The cap closes one side of the shoulder where a medical cart's arm tilts, and keeps fingers and cloths out. Datum: the tilt axis at the machine's centre plane, x rearward, y outward to this side. Below, a shroud ends at z -4, with its outer face at y 87 for x 110, narrowing 1.5° toward its front at x -62. That front is crowned, about 5 mm further back at its outer edge, which is rounded to 11 mm; near the middle a groove takes it back to x -52 inside y 25, and it is out again by y 37. A 4 mm panel lies on the shroud's side and rises past the seam to z 42 at x -38, so the cap must not stand out there. On the inside stands a steel cheek, y 20.5 to 25.5, whose edge rises from x -41 over a top near z 43 and falls to z -6 at x 100. The pivot pin's end reaches y 31. At the rear a steel panel's face is at x 107, with M3 nuts at y 38 and 64, z 2. The arm's neck moves inside y 14, and the arm's underside passes above: stay below z 85 over the axis and z 50 at x 105. 250 a year are needed.

This cap is arched, has a screwed rear wall and must meet the shroud's edge all along a seam. That points to a moulding: ABS with a 2.5 mm wall, drawn upward with 1.5° of draft at the sides and under 1° at the low rear wall, from an outline that continues the shroud's sides.

The profile follows the cheek in an arch whose top is about 73 mm over the axis, 12 mm below the limit, and drops to about z 17 at the rear. The outer upper edge is rounded to 7 mm.

The inner wall is left out where the steel cheek stands. The cheek fills that opening itself, so no plastic has to fit in the slot beside the moving neck. A strip next to the slot is stepped down by 6 mm.

Two 3.8 mm holes in the rear wall take M3 screws from behind, out of the patient's sight. They are drilled after moulding, because they lie across the direction in which the tool opens.

These screws alone don't hold the cap shut. They sit 6 mm above the rear wall's lower edge, and the front is 169 mm away, so a lift of 10 N there pulls at them with about 280 N and bends the thin wall. So a lug near the front reaches 12 mm down behind the shroud's side. It holds an M3 insert, 4 mm long, for a countersunk M3x8 screw through the shroud at x -36, z -11, under the side panel. That screw is 143 mm from the rear wall, so the same lift loads it with only about 12 N, across its axis. The shroud's designer is asked for its hole, 3.4 mm and countersunk from outside.

The insert's 4 mm hole is drilled like the others, and the insert is pressed in hot from the inner side. The core can't draw straight down past the lug's upper end, so the tool needs a lifter there. If the lug's thick root leaves a sink mark outside, the side panel covers it.

The front's lower edge takes the shroud's own front line, with its crown, its groove and the 11 mm corner, to within about 0.3 mm. A straight front with a 7 mm corner would overhang the shroud by about 5 mm at the outer corner and up to 8 mm at the groove. From the seam this line rises with 1.5° of draft, until it runs out in the arch.

The part in CadQuery (millimetres):

```python
"""Shoulder cap left, in the machine's frame: the tilt axis is at x -122, z 1190, and outward is toward negative y."""

import math
import cadquery as cq

CLEAR = {2.5: 2.9, 3: 3.4, 4: 4.5, 5: 5.5, 6: 6.6, 8: 9, 10: 10.5, 22: 22.5}
SHROUD_Z, SHROUD_BACK, SHROUD_Y, SHROUD_DRAFT = (490, 1186), -12, 87, 1.5
SLOT_Y = 20.5
CHEEK = [(-184, 1186), (-175, 1234, 60), (-132, 1274, 48), (-12.6, 1207, 8), (-12.3, 1186)]


def tan(degrees):
    return math.tan(math.radians(degrees))


def outline(plane, corners):
    """A closed wire on a workplane, through corners (x, y) or (x, y, radius)."""
    points, stops = [cq.Vector(*c[:2]) for c in corners], []
    for k, corner in enumerate(corners):
        here = points[k]
        a, b = (points[k - 1] - here).normalized(), (points[(k + 1) % len(points)] - here).normalized()
        radius, half = corner[2] if len(corner) > 2 else 0, a.getAngle(b) / 2
        reach = radius / math.tan(half)
        stops.append((here + a * reach, here + (a + b).normalized() * (radius / math.sin(half) - radius), here + b * reach) if reach > 1e-6 else (here,))
    wire = plane.moveTo(stops[0][0].x, stops[0][0].y)
    for k, stop in enumerate(stops):
        if k:
            wire = wire.lineTo(stop[0].x, stop[0].y)
        if len(stop) == 3:
            wire = wire.threePointArc(stop[1], stop[2])
    return wire.close()


def rectangle(x0, x1, y0, y1):
    return [(x0, y0), (x1, y0), (x1, y1), (x0, y1)]


def inset(corners, by):
    """The same outline, smaller all round."""
    points, out = [cq.Vector(*c[:2]) for c in corners], []
    hand = math.copysign(1, sum(points[k - 1].cross(p).z for k, p in enumerate(points)))
    for k, corner in enumerate(corners):
        a, b = (points[k] - points[k - 1]).normalized(), (points[(k + 1) % len(points)] - points[k]).normalized()
        moved = points[k] + cq.Vector(0, 0, 1).cross(a + b) * (hand * by / (1 + a.dot(b)))
        radius = corner[2] if len(corner) > 2 else 0
        out.append((moved.x, moved.y, radius and max(radius - by * math.copysign(1, a.cross(b).z * hand), 0.5)))
    return out


def across(corners, y0, y1):
    """An outline (x, z), from y0 to y1."""
    return outline(cq.Workplane("XZ", origin=(0, y1, 0)), corners).extrude(y1 - y0)


def tapered(corners, z0, z1, degrees, level):
    """An outline that is true at level, and narrows by its draft toward z1."""
    wires = [outline(cq.Workplane("XY", origin=(0, 0, z)), inset(corners, (z - level) * tan(degrees))).val() for z in (z0, z1)]
    return cq.Workplane(obj=cq.Solid.makeLoft(wires, True))


CHEEK_WALL = 2.5
CHEEK_SCREWS = [(y, 1192) for y in (38, 64)]
SHROUD_LINE = [(10, 87.68), (-179.6, 82.71, 11), (-183.2, 36.9), (-173.7, 25.5, 6), (-173.7, 0), (10, 0)]  # the shroud's front at the seam: corner, crown and groove. Its side runs 0.1 outside the cap's
LUG = [(75.5, 1174), (79.6, 1174), (79.8, 1186.5), (81.5, 1186.5), (81.5, 1195), (75.3, 1185)]  # y, z: down behind the shroud's side, and up into the cap's wall
LUG_X, LUG_INSERT = (-163, -153), (-158, 81, 1179)


def cheek_halves():
    """The outer body of the cap at positive y, and the room in it. The last line mirrors that cap to this side."""
    base = SHROUD_Z[1]

    def body(wall, drop):
        profile = inset([(CHEEK[0][0] - 0.4, base - 3), *CHEEK[1:-1], (CHEEK[-1][0], base - 3)], wall)
        plan = [(SHROUD_BACK + 9, SHROUD_Y + 9 * tan(SHROUD_DRAFT)), (-212, SHROUD_Y - 200 * tan(SHROUD_DRAFT)), (-212, SLOT_Y), (SHROUD_BACK + 9, SLOT_Y)]
        step = inset(CHEEK, 6 + wall)
        ledge = across(  # beside the slot
            [(-200, base - 2), (step[0][0] - 0.4, base - 2), *step[1:3], (step[3][0] + 12, step[3][1] - 7), (0, 1300), (-200, 1300)], 0, 40
        ).intersect(tapered(rectangle(-220, 20, 5, 29 + wall), base - 3, 1310, -1.5, level=base))
        return (
            across([(profile[0][0], base - drop), *profile[1:-1], (profile[-1][0], base - drop)], 0, 100)
            .intersect(tapered(inset(plan, wall), base - 2, base + 90, 1.5, level=base))
            .edges(cq.selectors.BoxSelector((-220, 60, base + 1), (20, 100, 1300)))
            .fillet(7 - wall)
            .intersect(tapered(inset(SHROUD_LINE, wall), base - 2, base + 90, 1.5, level=base))  # the front follows the shroud's
            .cut(ledge)
        )

    room = body(CHEEK_WALL, 1).union(
        across([(-165.5, base - 1), (-164.5, 1200, 41), (-131.3, 1244, 31), (-17.5, base - 1)], SLOT_Y - 2, SLOT_Y + 7)  # the steel cheek fills this
    )
    return body(0, 0), room


def make_shoulder_cap_right():
    skin, room = cheek_halves()
    screws = cq.Workplane("YZ", origin=(SHROUD_BACK + 1, 0, 0)).pushPoints(CHEEK_SCREWS).circle((CLEAR[3] + 0.4) / 2).extrude(-7)
    lug = (
        cq.Workplane("YZ", origin=(-170, 0, 0))
        .polyline(LUG)
        .close()
        .extrude(25)
        .intersect(tapered(rectangle(*LUG_X, 70, 90), 1170, 1200, -1, level=SHROUD_Z[1]))
    )  # a lifter frees its upper end
    lug_hole = cq.Workplane("XZ", origin=LUG_INSERT).circle(4 / 2).extrude(8)  # for an M3 insert
    return skin.cut(room).cut(screws).union(lug).cut(lug_hole)


result = make_shoulder_cap_right().mirror("XZ")
```
